A robot arm's turntable runs on a thin ball bearing whose outer race stands still. One of these parts lies above that race and one below, and four M4 screws pull them together. Measured from the bearing's axis, the race is 95 mm across outside and 89.6 mm inside, where the seal starts, 0.4 mm below the race's faces; the seal must stay free. An 80 mm disc turns in the middle, level with the part. The screws stand at 90° steps on a 99.2 mm circle, just outside the race, and hold it with 1 kN in all, while the arm tips the bearing with about 1.2 N m. Yearly need: 3,000.

The part has to press on a narrow race and touch nothing inside it. A flat ring does that, laser-cut from 2 mm aluminium 5052-H32 and anodised, with bore and holes cut in one setting.

Centred, the 90 mm bore leaves 2.5 mm of race under the ring all round and lies 0.2 mm outside the seal. The play round the screws lets ring and race shift by up to 0.3 mm against each other, so the bore's edge can come 0.1 mm over the seal; it doesn't touch it, as the seal lies 0.4 mm deeper. The turning disc has 5 mm of air. The holes are 4.3 mm on the 99.2 mm circle, so the screws pass with little play. As their 4 mm shanks stand only 0.1 mm off the race, they also centre it. The outside is 120 mm, which leaves 8.25 mm of metal beyond the holes. With no bends or countersinks the ring has no handed side, so one piece serves above and below.

The model, in CadQuery:

```python
"""Clamp ring."""

import cadquery as cq

SHEET = 2
CLEAR = {2: 2.2, 2.5: 2.7, 3: 3.2, 4: 4.3}  # close clearance holes, by thread
TABLE_D = 120
RING_BORE = 90
BEARING_OD = 95
RING_CIRCLE = BEARING_OD + 4.2  # the four M4 shanks centre the outer race

ring = (
    cq.Workplane("XY")
    .circle(TABLE_D / 2)
    .circle(RING_BORE / 2)
    .polarArray(RING_CIRCLE / 2, 0, 360, 4)
    .circle(CLEAR[4] / 2)
    .extrude(SHEET)
)

result = ring
```
